We need a cover for the shoulder motor of a floor-standing robot, to keep dust out and hands off the plugs. 600 a year.

It closes a flat, machined casting rim. With the motor's axis as datum, x to the rear and z up, the rim's outline is a circle of radius 104 mm joined to a lobe of radius 45 mm centred at x 59, z −115. A vertical line joins them at the rear; in front, a 52° slope and a hollow of radius 14 mm do. M5 threads lie at (0, 97), (−97, 0), (97, 0) and (0, −99).

The motor's tail, 98 mm across, stands 64 mm out of the rim. Its two sockets are centred 44 mm out and face the lobe, where the plugs and cables turn. The only loads are knocks and a leaning hand. Fitters take it off from outside with an ordinary hexagon key.

The outline is lobed and the volume steady, so I mould it in ABS with an even 3 mm wall. The rim copies the casting's outline, so the two run on without a step.

The side wall rises 36 mm and leans in by 1 mm, which is its draft. From there a bevel of about 30 mm runs up to a face 86 mm above the rim. The inside is 83 mm deep, which leaves 19 mm behind the motor's tail, and the lobe gives the plugs and cables room to turn.

Screws from the outer face would have to be over 80 mm long. Instead, each sits in a well, 11 mm wide, that opens through the side and has a 3 mm floor, so a short M5 screw and a plain key do. Inside corners between walls have a radius of 1.5 mm, half the wall, to keep cracks from starting there. Round the floor of a well it is 1 mm, which leaves a flat 9 mm wide for the 8.5 mm screw head. The straight rear flank of the lobe takes the gate.

CAD program (build123d, mm):

```python
"""Shoulder cover. The origin lies on the motor's axis in the plane of the rim; x looks to the rear, y up, and z out of the rim, away from the casting."""

import math
from functools import cache
from build123d import *

DRAFT = math.tan(math.radians(1.2))
COVER_WALL = 3
CLEAR = {3: 3.4, 4: 4.5, 5: 5.5, 6: 6.6, 8: 9, 10: 11, 14: 15.5}
HEAD = {3: (5.5, 2.5), 4: (7, 3), 5: (8.5, 4), 6: (10, 5), 8: (13, 6), 10: (16, 8), 12: (18, 10), 14: (21, 12)}  # ISO 4762: head, key


def polar(radius, degrees, about=(0, 0)):
    return about[0] + radius * math.cos(math.radians(degrees)), about[1] + radius * math.sin(math.radians(degrees))


def point(side, level, spot=(0, 0)):
    """level is the coordinate along the side's axis, spot the other two in their order."""
    if isinstance(side, Plane):
        return side.from_local_coords((*spot, level))
    k = "XYZ".index(side[-1])
    return Vector(*spot[:k], level, *spot[k:])


def rod(side, start, end, d, spot=(0, 0), end_d=None):
    a, b = point(side, start, spot), point(side, end, spot)
    plane = Plane(a, z_dir=b - a)
    return Solid.make_cone(d / 2, end_d / 2, (b - a).length, plane) if end_d else Solid.make_cylinder(d / 2, (b - a).length, plane)


def span(u0, u1, v0, v1):
    return (u0, v0), (u1, v0), (u1, v1), (u0, v1)


def rounded(side, level, outline, radius):
    face = Face(Wire.make_polygon([point(side, level, p) for p in outline]))
    return face.fillet_2d(radius, face.vertices()).outer_wire()


def block(side, root, top, u0, u1, v0, v1, radius, lean=DRAFT):
    """A block with round corners, of that size at its root."""
    less = lean * abs(top - root)
    return Solid.make_loft([rounded(side, root, span(u0, u1, v0, v1), radius), rounded(side, top, span(u0 + less, u1 - less, v0 + less, v1 - less), radius)], True)


BARREL_R = 104
LOBE_R, LOBE_DROP, LOBE_SLOPE, LOBE_BLEND = 45, 115, 52, 14
LOBE = (BARREL_R - LOBE_R, -LOBE_DROP)
SHOULDER_SCREWS = ((0, 97), (-97, 0), (97, 0), (0, -99))


def shoulder_outline(inset, place):
    """The rim's circle with the lobe that takes the shoulder motor's plugs."""
    big, small, blend = BARREL_R - inset, LOBE_R - inset, LOBE_BLEND + inset
    lobe, flank = LOBE, 270 - LOBE_SLOPE
    normal = polar(1, flank)
    reach = lobe[0] * normal[0] + lobe[1] * normal[1] + LOBE_R + LOBE_BLEND
    meet = flank + math.degrees(math.acos(reach / (BARREL_R + LOBE_BLEND)))
    hollow = polar(BARREL_R + LOBE_BLEND, meet)
    arc = lambda r, a, b, centre: Edge.make_three_point_arc(*(polar(r, t, centre) for t in (a, (a + b) / 2, b)))
    return place * Face(Wire([arc(big, 0, meet, (0, 0)), arc(-blend, meet, flank, hollow), Edge.make_line(polar(-blend, flank, hollow), polar(small, flank, lobe)),
                              arc(small, flank, 360, lobe), Edge.make_line(polar(small, 0, lobe), (big, 0))]))


SHOULDER_COVER = (36, 86, 30)  # height of the wall, height over all, width of the bevel
COVER_CORNER, WELL_CORNER = COVER_WALL / 2, 1  # radii of the inside corners between walls, and round the floor of a screw's well


def corners(body, convex=True):
    """The edges above a cover's rim at which two faces meet at more than 20 degrees."""
    normals = {}
    for face in body.faces():
        for edge in face.edges():
            normals.setdefault(edge, []).append(face.normal_at(edge @ 0.5))
    return [edge for edge, (a, *others) in normals.items() for b in others
            if a.get_angle(b) > 20 and min(a.Z, b.Z) > -0.5 and body.solid().is_inside(edge @ 0.5 + (a - b).normalized() * 0.2) != convex]


def eased(body, convex=True, radius=COVER_CORNER):
    """The inside corners of a cover are the convex edges of its hollow, and the concave ones of its outside."""
    return body.solid().fillet(radius, corners(body, convex))


def screw_wells(wells, width, floor, top):
    """Wells (x, y, way out in degrees) that open through a cover's side."""
    return [Pos(x, y) * Rot(0, 0, way) * block("Z", floor, top, -width / 2, 45, -width / 2, width / 2, width / 2 - 0.3, -DRAFT) for x, y, way in wells]


def cover_faces(outer, inner, wells, screw, wall=COVER_WALL, rim=0, room=2.5):
    """The outside and the hollow of a cover, with the wells of its screws."""
    width = HEAD[screw][0] + room
    return (outer.cut(*(well.fillet(WELL_CORNER, well.edges().group_by(Axis.Z)[0]) for well in screw_wells(wells, width, rim + COVER_WALL, rim + 200))),
            inner.cut(*screw_wells(wells, width + 2 * wall, rim - 12, rim + 200)))


def cover(outer, inner, holes):
    with BuildPart() as shell:
        add(outer)
        add(inner, mode=Mode.SUBTRACT)
        add(holes, mode=Mode.SUBTRACT)
    return shell.part


def screw_holes(spots, screw, rim=0):
    return [rod("Z", rim, rim + COVER_WALL, CLEAR[screw], spot) for spot in spots]


@cache
def shoulder_cover_form():
    side, high, bevel = SHOULDER_COVER
    outer, inner = (Solid.make_loft([shoulder_outline(inset, Pos(0, 0, z)).outer_wire() for z, inset in levels], True) for levels in
                    (((0, 0), (side, 1), (high - 1.5, bevel - 1), (high, bevel + 1.5)), ((0, COVER_WALL), (side - 1, COVER_WALL + 1), (high - COVER_WALL, bevel + 1.7))))
    wells = [(*spot, way) for spot, way in zip(SHOULDER_SCREWS, (90, 180, 0, 235))]
    outer, inner = cover_faces(outer, inner, wells, 5)
    return outer, eased(inner), screw_holes(SHOULDER_SCREWS, 5)


result = cover(*shoulder_cover_form())
```
